Inside a toy's belly, one part must hold the battery, clamp one circuit board and space another. Datum: floor z = 0, seam y = 0, front +y, x seen from behind; mm.

- Cell: 10 x 25 x 37, upright from z 4.1, its back at y -1.5 on 1 mm foam tape. A foam cushion, 18 x 8 x 2, lies on top, centred at x 2.5. The cell may swell forward by 1.9.
- Chest board: back face y 11.2, edges x ±14.2 or further out from z 13 to 31. A key pushes it rearward at z 21 with up to 90 N.
- Shell bosses: faces at y -2.5, at (±16.7, 16) and (0, 47), for 2 mm screws.
- Power board: front face y -6.1, same screws. It carries a charging socket at z 6 to 11 and a control at z 16 to 26.
- A charging hood, open at y -3.9, 15 wide, up to z 6.1, needs closing.
- Indoors; 100,000 a year.

Five neighbours meet here, so one two-plate ABS moulding replaces several brackets.

Its floor is 1.3 mm thick and lies on the shell's bosses at y -2.5. Two side walls stand 13.7 mm high and 26 mm apart, which leaves the cell 0.5 mm a side. They reach the chest board and clamp it, and so also keep the swelling room open. Their drafted ends take the 90 N on 2 x 1.0 x 18 = 36 mm², or 2.5 MPa. The lower two screws then hold 90 x 26 / 31 = 75 N.

A short end wall backs the upper cushion, offset with it to x 2.5.

Behind the floor, three standoffs of 2.3 mm space the power board, and the same screws pass through both. Two ribs of equal height support that board on either side of socket and control, where plugging and turning load it. The floor's foot, 21 mm wide, runs down to close the hood.

The part in CadQuery (millimetres):

```python
"""Cell tray. Holds the cell, clamps the chest board, and spaces and backs the power board; its foot closes the port's hood.

Drawn lying on its back: x here is the brief's -x, y is the brief's z, and z points to the front from the bosses' faces at the brief's y -2.5."""

import cadquery as cq

DRAFT = 0.6
SOLE_T = 2
SCREW_HOLE = 2.2
CONTROL_Z = 21
CELL_W = 25
CELL_L = 37
CELL_ROOM = 0.5
CUSHION_W = 18
CUSHION_T = 2
CUSHION_X = 2.5
CELL_Z = SOLE_T + 0.1 + CUSHION_T
TRAY_Y, TRAY_T, TRAY_END_H, TRAY_Z, TRAY_FOOT_W, TRAY_RIB_X, STANDOFF_D = -2.5, 1.3, 10, (12.5, 31), 21, 7.5, 4.6
USB_Z = 6.3
PORT_WALL = 1
CHEST_Y = 11.2
POWER_Y = -6.1
POWER_SCREWS = ((16.7, 16), (-16.7, 16), (0, 47))
POT_L = 10

wide, (low, high), end = CELL_W / 2 + CELL_ROOM, TRAY_Z, CELL_Z + CELL_L + CUSHION_T
standoff, rib_from = TRAY_Y - TRAY_T - POWER_Y, USB_Z + 1.5

tray = (
    cq.Workplane("XY")
    .center(0, POWER_SCREWS[0][1])
    .slot2D(2 * POWER_SCREWS[0][0] + STANDOFF_D + 0.6, STANDOFF_D + 0.6)
    .extrude(-TRAY_T)
)
for x, across, z0, z1 in (
    (0, TRAY_FOOT_W, SOLE_T + 0.6, CELL_Z + CELL_L - 2),
    (0, 2 * (wide + TRAY_T), low, high),
    (-CUSHION_X, CUSHION_W + 0.6, high, end + TRAY_T),
):
    plate = (
        cq.Workplane("XY", origin=(x, (z0 + z1) / 2, -TRAY_T))
        .box(across, z1 - z0 + 0.6, TRAY_T, centered=(True, True, False))
        .edges("|Z")
        .fillet(0.25)
    )
    tray = tray.union(plate)
top_slot = (
    cq.Workplane("XY")
    .center(0, end)
    .slot2D(2 * (POWER_SCREWS[2][1] - end) + STANDOFF_D + 0.6, STANDOFF_D + 0.6, 90)
    .extrude(-TRAY_T)
)
tray = tray.union(top_slot)

# the side walls
for x in (-(wide + TRAY_T / 2), wide + TRAY_T / 2):
    side_wall = (
        cq.Workplane("XY", origin=(x, (low + high) / 2, 0))
        .rect(TRAY_T, high - low)
        .extrude(CHEST_Y - TRAY_Y, taper=DRAFT)
    )
    tray = tray.union(side_wall)

# the end wall over the upper cushion
end_wall = (
    cq.Workplane("XY", origin=(-CUSHION_X, end + TRAY_T / 2, 0))
    .rect(CUSHION_W, TRAY_T)
    .extrude(TRAY_END_H, taper=DRAFT)
)
tray = tray.union(end_wall)

ribs = (
    cq.Workplane("XY", origin=(0, rib_from, -TRAY_T - standoff))
    .pushPoints([(TRAY_RIB_X, 0), (-TRAY_RIB_X, 0)])
    .box(PORT_WALL, CONTROL_Z + POT_L / 2 - rib_from, standoff, centered=(True, False, False))
)
tray = tray.union(ribs)

for x, y in POWER_SCREWS:
    boss = cq.Solid.makeCone(
        STANDOFF_D / 2 - 0.05, STANDOFF_D / 2, standoff, pnt=cq.Vector(x, y, -TRAY_T - standoff)
    )
    tray = tray.union(cq.Workplane(obj=boss))

screw_holes = (
    cq.Workplane("XY", origin=(0, 0, -TRAY_T))
    .pushPoints(POWER_SCREWS)
    .circle(SCREW_HOLE / 2 + 0.05)
    .extrude(5, both=True)
)
tray = tray.cut(screw_holes)

result = tray
```
